We need something to hold a handwheel far enough out that nobody's fingers get caught. It goes on a 14 mm shaft, between a graduated dial and the handwheel's hub, and an M6 screw in the shaft's end clamps all three together.

Measure from the dial's outer face. The hub is 32 in diameter. The wheel's rim is 16 thick, and its middle lies 29 outboard of the hub's inner face. At the end of its stroke the machine's saddle comes 37 outboard of the dial's face, behind the rim. Leave at least 25 between saddle and rim. The shaft will be cut to suit your length. It sits in the open, among splashes and oily hands, and we build 200 machines a year.

The length follows from the finger gap. With a spacer of length L, the rim's inner side lies L + 29 - 8 = L + 21 from the dial, and the saddle comes to 37. The gap is L - 16, so 25 needs at least 41. I make it 45, which leaves 29.

It is a plain sleeve turned from C45 bar and chromed against the emulsion. The bore is 14.2, so it slides over the 14 shaft without having to locate anything. The outside is 24, well inside the 32 hub, and leaves a wall of 4.9.

The sleeve only carries the clamping force. Its end faces have 294 mm², so even 9 kN from the M6 screw gives about 31 MPa. Flat, square ends matter more than the diameters, because they keep the dial and the wheel running true.

The part in CadQuery (millimetres):

```python
"""Handwheel spacer.

DIAL_X and FEED_HUB_X are stations along the shaft, negative outboard; the dial's outer face lies at -86.
The sleeve itself stands on z = 0, and either end may face the dial.
"""

import cadquery as cq

FEED_END = 14
DIAL_X = -72
DIAL_L = 14
FEED_HUB_X = -131
HANDWHEEL_SPACER = (FEED_END + 0.2, 24, DIAL_X - DIAL_L - FEED_HUB_X)  # it leaves 29 for the fingers between the rim and the saddle


def make_ring(inside, outside, width):
    """A plain ring, from z = 0 up to its width."""
    return cq.Workplane("XY").circle(outside / 2).circle(inside / 2).extrude(width)


result = make_ring(*HANDWHEEL_SPACER)
```
